Floor of a delivery robot's chassis; 2,000 a year. Datum: floor under the drive axle's middle, x forward, y left, mm.
- Top face at z 44; underside at least 35 above the floor.
- M6 from below: pivot blocks (108, ±119.8 and ±141.8), anchor block (100 and 116, 0), posts (95, ±193), (−108, ±190), (−125, 0).
- 5 mm dowels aim the pivot blocks: (98, ±116.8 and ±144.8).
- M6 from above: stops (50 and 76, ±132), buffers (10, ±166), dock bracket (−245, ±20), rear castor brackets (±11, ±85 about each swivel, turned 20°, left one clockwise). From below: skids (−254, ±38).
- M4: battery cage (−64 and 24, ±100).
- Castors sweep radius 59 about (190, ±100) and (−184, ±105). Each front castor shares a rocker with a drive wheel; it tilts 6.5° each way about x 108, z 82.5, which takes the front sweep to 63.
- Wheels 165 × 45, track 415, leave sideways. Axle caps dip in at x −16 to −6, |y| 153 to 179.
- Keys reach cover screws at (87, ±215), (−128, ±204), (−244, ±55).
- Covers: x 269, |y| 253; they need backing at the nose.
- Rear castors: 600 N together. Wet floors.

Everything bolts to one level, so a flat laser-cut plate does the job without bends. Steel suits it: weight this low steadies the robot, and 6 mm gives M6 threads one diameter of grip.

The wheel openings run out to the sides so that the wheels come off. The 136 mm castor wells leave about 9 mm round the rear castors' sweep and 5 mm round the front ones' as the rockers tilt, and break through the rim, which lets the castors stand far out. Notches 20 mm wide clear the axle caps.

The most heavily bent section lies at the front stop screws, where 350 mm of width remain between the wheel openings. With 600 N acting up to 280 mm behind it, the stress is 168,000 / (350 × 6² / 6) = 80 MPa, even without help from the posts.

The dowel holes are reamed after cutting, as they aim the drive wheels. A nose 120 mm wide reaches x 268.7, close behind the cover, and backs it in a collision. Edges are broken 0.3 mm for hands, and powder coat keeps off floor water.

The model, in CadQuery:

```python
"""Bottom plate."""

import math
import cadquery as cq

EDGE_BREAK = 0.3  # brushed onto the laser-cut edges that hands meet
CLEAR = {3: 3.4, 4: 4.5, 5: 5.5, 6: 6.6, 8: 9}
REAR_X = -20
LOW_PLAN = (261, 246, 520, 185)
PLATE_Z, PLATE_T, PLATE_NOSE = 44, 6, (120, 7.7)  # top of the bottom plate; width and reach of the nose that backs the bumper
SKIRT_POSTS = [(x, s * y) for x, y in ((-22, 235), (-128, 204), (-244, 55)) for s in (1, -1)]
FRONT_POSTS = [(x, s * y) for x, y in ((87, 215), (170, 50)) for s in (1, -1)]
KEY_WAY = 10
FRAME_POSTS = [(95, 193), (95, -193), (-108, 190), (-108, -190), (-125, 0)]
DOCK_FEET = [(-245, 20), (-245, -20)]
DOWEL = (5, 12)
WHEEL_D = 165
TYRE_W = 45
TRACK = 415
PIVOT_X = 108
ARM_Y = 152
ARM_T = 28
BUSH = (18, 12, 24, 1)
BLOCK_T = 40
END_PLAY = 0.2
BLOCK_Y = ARM_Y - END_PLAY - BUSH[3] - BLOCK_T / 2
BLOCK_HOLES, ANCHOR_HOLES = [(0, 11), (0, -11)], [(8, 0), (-8, 0)]
BLOCK_DOWELS = [(-10, 14), (-10, -14)]
BUFFER_X = PIVOT_X - 56
LOWER_BUFFER_X = PIVOT_X - 98
CAP_NOTCH, CAP_NOTCH_X = (20, 62, 3), -10  # in the bottom plate: the axle cap dips into it as that buffer gives
STOP_X = BUFFER_X + 11
STOP_HOLES = [(-13, -34), (13, -34)]
BUFFER_Y = ARM_Y + ARM_T / 2
FRONT_CASTOR, REAR_CASTOR, REAR_CASTOR_TURN = (190, 100), (-184, 105), 20  # as far out as they can swivel inside the covers, over the rockers' whole travel
CASTORS = {f"{end} {name}": (x, s * y) for end, (x, y) in (("front", FRONT_CASTOR), ("rear", REAR_CASTOR)) for name, s in (("left", 1), ("right", -1))}
CASTOR_WELL = 136
CASTOR_FEET = [(x, y) for x in (-11, 11) for y in (-85, 85)]
SKIDS = [(-254, 38), (-254, -38)]
CAGE_FEET = [(x, y) for x in (-64, 24) for y in (-100, 100)]


def cos(degrees):
    return math.cos(math.radians(degrees))


def sin(degrees):
    return math.sin(math.radians(degrees))


def handed(at, side):
    return (at[0], side * at[1], *at[2:])


def both_sides(points):
    """A half outline at +y, closed by its mirror image."""
    return [*points, *(handed(p, -1) for p in points[::-1])]


def outline(plan, grow=0):
    """The base's outline: a nose arc, two corner arcs, straight sides and a half circle."""
    nose, half, r_nose, r_corner = plan
    y, x_nose = half - r_corner, nose - r_nose
    turn = math.degrees(math.asin(y / (r_nose - r_corner)))
    x = x_nose + (r_nose - r_corner) * cos(turn)
    side = half + grow
    nose_end = (x_nose + (r_nose + grow) * cos(turn), (r_nose + grow) * sin(turn))
    middle = (90 + turn) / 2
    corner = (x + (r_corner + grow) * cos(middle), y + (r_corner + grow) * sin(middle))
    return (
        cq.Workplane("XY")
        .moveTo(*handed(nose_end, -1))
        .threePointArc((nose + grow, 0), nose_end)
        .threePointArc(corner, (x, side))
        .lineTo(REAR_X, side)
        .threePointArc((REAR_X - side, 0), (REAR_X, -side))
        .lineTo(x, -side)
        .threePointArc(handed(corner, -1), handed(nose_end, -1))
        .close()
        .val()
    )


def around(centre, spots):
    return [(centre[0] + x, centre[1] + y) for x, y in spots]


def placed(places, spots):
    return [(place * cq.Location((x, y, 0))).toTuple()[0][:2] for place in places for x, y in spots]


REAR_CASTORS = [cq.Location((*handed(REAR_CASTOR, s), 0), (0, 0, 1), -s * REAR_CASTOR_TURN) for s in (1, -1)]
CASTOR_SCREWS = placed(REAR_CASTORS, CASTOR_FEET)
BLOCK_SCREWS = [spot for s in (1, -1) for spot in around((PIVOT_X, s * BLOCK_Y), BLOCK_HOLES)] + around((PIVOT_X, 0), ANCHOR_HOLES)
BLOCK_PINS = both_sides(around((PIVOT_X, BLOCK_Y), BLOCK_DOWELS))
STOP_SCREWS = both_sides(around((STOP_X, BUFFER_Y), STOP_HOLES))
LOWER_BUFFERS = both_sides([(LOWER_BUFFER_X, BUFFER_Y)])
BOTTOM_TAPS = {6: CASTOR_SCREWS + STOP_SCREWS + DOCK_FEET + SKIDS + LOWER_BUFFERS, 4: CAGE_FEET}

plan = (
    cq.Sketch()
    .face(outline(LOW_PLAN, PLATE_NOSE[1]))
    .push([(LOW_PLAN[0], 0)])
    .rect(40, PLATE_NOSE[0], mode="i")
    .reset()
    .face(outline(LOW_PLAN, 3))
    .clean()
)

# open to the side, where the wheels come off
plan = plan.push(both_sides([(0, (TRACK + TYRE_W) / 2)])).rect(WHEEL_D, 2 * TYRE_W + 8, mode="s").clean().reset()
plan = plan.vertices().filter(lambda v: abs(v.Y) > 230 and abs(abs(v.X) - WHEEL_D / 2) < 0.01).fillet(5).reset()
plan = plan.vertices().filter(lambda v: abs(v.Y) < 230 and abs(abs(v.X) - WHEEL_D / 2) < 0.01).fillet(6).reset()

plan = plan.push(both_sides([(CAP_NOTCH_X, ARM_Y + ARM_T)])).rect(*CAP_NOTCH[:2], mode="s").clean().reset()
plan = plan.vertices().filter(lambda v: abs(v.Y) > 100 and abs(abs(v.X - CAP_NOTCH_X) - CAP_NOTCH[0] / 2) < 0.01).fillet(CAP_NOTCH[2]).reset()

# the castor wells break out through the rim; their mouths are rounded
plan = plan.push(list(CASTORS.values())).circle(CASTOR_WELL / 2, mode="s").clean().reset()
plan = plan.vertices().filter(lambda v: abs(v.X) > 150 and abs(v.Y) > 70).fillet(5).reset()

# the plate with its ways for keys, edges broken on both faces
result = (
    cq.Workplane("XY", origin=(0, 0, PLATE_Z))
    .placeSketch(plan)
    .extrude(-PLATE_T)
    .pushPoints([(x - KEY_WAY / 2, y) for x, y in FRONT_POSTS[:2]])
    .slot2D(2 * KEY_WAY, KEY_WAY)
    .cutBlind(-PLATE_T)
    .pushPoints(SKIRT_POSTS[2:])
    .hole(KEY_WAY)
    .faces("|Z")
    .edges()
    .chamfer(EDGE_BREAK)
)

for spots, d in ((FRAME_POSTS + BLOCK_SCREWS, CLEAR[6]), (BLOCK_PINS, DOWEL[0]), *((spots, d) for d, spots in BOTTOM_TAPS.items())):
    result = result.pushPoints(spots).hole(d)
```
